- Bottom plate of the welded floor stand under a robot arm. Positions are from the plate's centre.
- Floor: eight M16 anchor rods at the corners and mid-sides of a 480 mm square. They stand 44 mm out of the floor; each takes a washer (30 mm across, 3 mm thick) and a nut 14.8 mm high.
- Above: a 250 mm square steel tube, welded on in the middle, and four 20 mm ribs on the two centre lines that end 205 mm out.
- Load: 450 kg, and up to 6 kN m of overturning moment when the arm starts or stops.
- Floor space: 650 x 650 mm at most.
- Dusty hall; people handle the plate by its edges before and after welding.
- 400 a year.

The anchors limit the thickness: 44 − 3 − 14.8 leaves 26 mm, and the nut should be full of thread. I take 20 mm.

Three rods on one side hold the moment over 480 mm: 6,000 / 0.48 = 12.5 kN, or 4.2 kN each. They pull 115 mm outside the tube's face, so the plate bends there at 12,500 × 115 / (550 × 20² / 6) = 39 MPa. Plain S235 is ample, and it welds well.

A 550 mm square leaves 20 mm of plate outside the washers, and they clear the rib ends by 20 mm. The outline is laser-cut with 5 mm corners and a 60 mm hole in the middle. The eight 18 mm anchor holes are drilled in a jig. Both edges of the outline are broken 0.4 mm for the hands that lift it. It is painted with the weldment.

The model, in CadQuery:

```python
"""Pedestal foot."""

import cadquery as cq

CENTRE = (0, 0)
BREAK = 0.4  # chamfer on cut edges that a hand meets; light pieces are tumbled instead
CLEAR = {3: 3.4, 4: 4.5, 5: 5.5, 6: 6.6, 8: 9, 10: 11, 12: 13.5, 16: 18}


def grid(us, vs):
    return [(u, v) for u in us for v in vs]


PED_T = 20
PED_FOOT = 550
PED_ANCHOR = 240
ANCHORS = [spot for spot in grid((-PED_ANCHOR, 0, PED_ANCHOR), (-PED_ANCHOR, 0, PED_ANCHOR)) if spot != CENTRE]


result = (
    cq.Workplane("XY")
    .box(PED_FOOT, PED_FOOT, PED_T, centered=(True, True, False))
    .edges("|Z")
    .fillet(5)
    .faces("|Z")
    .edges()
    .chamfer(BREAK)
    .faces(">Z")
    .workplane(origin=(0, 0, PED_T))
    .hole(60)
    .faces(">Z")
    .workplane(origin=(0, 0, PED_T))
    .pushPoints(ANCHORS)
    .hole(CLEAR[16])
)
```
